A thermal camera looks out of a quadcopter's nose, held between a left and a right cheek. Design the left one. Datum: the floor's top on the centreline, level with the front posts; x left, y aft, z up, in mm.
- The post stands at (17, 0), 35 high, between floor and deck. It is 6 across for 7 at each end, and necks down to 5 between. The cheek slides over it before the deck goes on.
- The camera's side lies at x 10.5. It has two M2 threads, 4.5 deep: one on the tilt axis at y −15, z 26, and one 12 below it when level.
- The camera is set by hand from level to at least 25° up, then stays put. It weighs 29 g and sees up to 4.2 g.
- Screw heads are 4 across, on spring washers of 4.5.
- 5,000 a year, outdoors.

Two screws a side let the camera tilt and still be clamped firmly: one is the pivot, the other runs in a curved slot. The slot covers 0 to 30°. The force is small, 0.029 × 9.81 × 4.2 = 1.2 N, so friction under the spring washers holds the setting.

The cheek is a PA6 moulding, a 3.5 mm plate joined to a sleeve. Heads and washers lie in recesses 1.3 mm deep, which leaves 2.2 mm under them.

The sleeve is 9.4 mm across and 35 mm high, so floor and deck hold it endways. One round post can't stop it from turning; the camera does that, by tying the two cheeks together. Two pins form the bore, one from each end, so it is narrowest at mid-height, at 6.1 mm. The post is only 5 mm across there, so its 6 mm ends guide the cheek, with at least 0.3 mm of play. A pocket on the camera's side cores out the thick corner between plate and sleeve. The front edges are bevelled.

The part in CadQuery (millimetres):

```python
"""Left cheek. The origin lies 107 aft of the posts and 7 above the floor's top, so the post stands at (17, -107) and the floor at z = -7."""

import math
import cadquery as cq

M2_CLEAR = 2.4
DRAFT = 0.6
ARM_T = 7
CLEAR_HEIGHT = 35
FLOOR_Z = -ARM_T
ROOF_Z = FLOOR_Z + CLEAR_HEIGHT
NOSE_POST = (17, -107)
POST_D = 6
THERMAL_W = 21
THERMAL_PIVOT = (-122, 19)
THERMAL_SCREWS = 12
CHEEK_BEVEL = 1.2
TILT_MOST = 30
CHEEK_T = 3.5
HEAD_SINK = 1.3
SLEEVE_D = 9.4
SLEEVE_BORE = POST_D + 0.1


def across(x):
    """The side view's plane at x: sketches on it are (y, z)."""
    return cq.Workplane("YZ", origin=(x, 0, 0))


def cheek_hollow():
    """It cores out the corner between plate and sleeve, from the camera's side"""
    section = cq.Sketch().rect(2.6, CLEAR_HEIGHT - 4).vertices().fillet(1.2)
    middle = (THERMAL_W / 2, NOSE_POST[1] - 4.6, FLOOR_Z + CLEAR_HEIGHT / 2)
    return cq.Workplane("YZ", origin=middle).placeSketch(section).extrude(2.4, taper=10)


def post_bore(x, y):
    """Two pins form it, one from each end."""
    mouth = SLEEVE_BORE / 2 + CLEAR_HEIGHT / 2 * math.tan(math.radians(DRAFT))
    return [
        cq.Solid.makeCone(mouth, SLEEVE_BORE / 2, CLEAR_HEIGHT / 2, cq.Vector(x, y, z), cq.Vector(0, 0, way))
        for z, way in ((FLOOR_Z, 1), (ROOF_Z, -1))
    ]


def swing(radius, degrees):
    """The point (y, z) at a radius from the pivot, tilted from straight below it."""
    a = math.radians(degrees)
    return (THERMAL_PIVOT[0] - radius * math.sin(a), THERMAL_PIVOT[1] - radius * math.cos(a))


inner, (post_x, post_y) = THERMAL_W / 2, NOSE_POST

cheek = (
    across(inner)
    .polyline([
        (post_y + 1, FLOOR_Z), (post_y + 1, ROOF_Z), (-114, ROOF_Z), (-117, 24.5), (-127, 24.5),
        (-133, 20), (-133, 2), (-127, -3), (-118, FLOOR_Z),
    ])
    .close()
    .extrude(CHEEK_T)
    .edges("|X")
    .filter(lambda edge: edge.Center().y < -116 and edge.Center().z > -5)
    .fillet(2)
    .faces(">X")
    .edges()
    .filter(lambda edge: edge.Center().y < -115)
    .chamfer(CHEEK_BEVEL)
)

floor = cq.Workplane("XY", origin=(0, 0, FLOOR_Z))
sleeve = floor.moveTo(post_x, post_y).circle(SLEEVE_D / 2).extrude(CLEAR_HEIGHT)
web = (
    cq.Workplane("XY", origin=(0, 0, FLOOR_Z))
    .polyline([
        (inner, post_y + 1), (inner, -114), (inner + CHEEK_T, -114),
        (post_x + 3, post_y - 3.5), (post_x - 2, post_y + 3.6),
    ])
    .close()
    .extrude(CLEAR_HEIGHT)
)
cheek = cheek.union(web).union(sleeve)

for pin in post_bore(*NOSE_POST):
    cheek = cheek.cut(pin)
cheek = cheek.cut(cheek_hollow())

for x, head in ((inner, M2_CLEAR), (inner + CHEEK_T - HEAD_SINK, 5.2)):
    near, far = THERMAL_SCREWS - head / 2, THERMAL_SCREWS + head / 2
    pivot_hole = across(x).moveTo(*THERMAL_PIVOT).circle(head / 2).extrude(CHEEK_T)
    slot = (
        across(x)
        .moveTo(*swing(far, 0))
        .threePointArc(swing(far, TILT_MOST / 2), swing(far, TILT_MOST))
        .tangentArcPoint(swing(near, TILT_MOST), relative=False)
        .threePointArc(swing(near, TILT_MOST / 2), swing(near, 0))
        .tangentArcPoint(swing(far, 0), relative=False)
        .close()
        .extrude(CHEEK_T)
    )
    cheek = cheek.cut(pivot_hole).cut(slot)

result = cheek
```
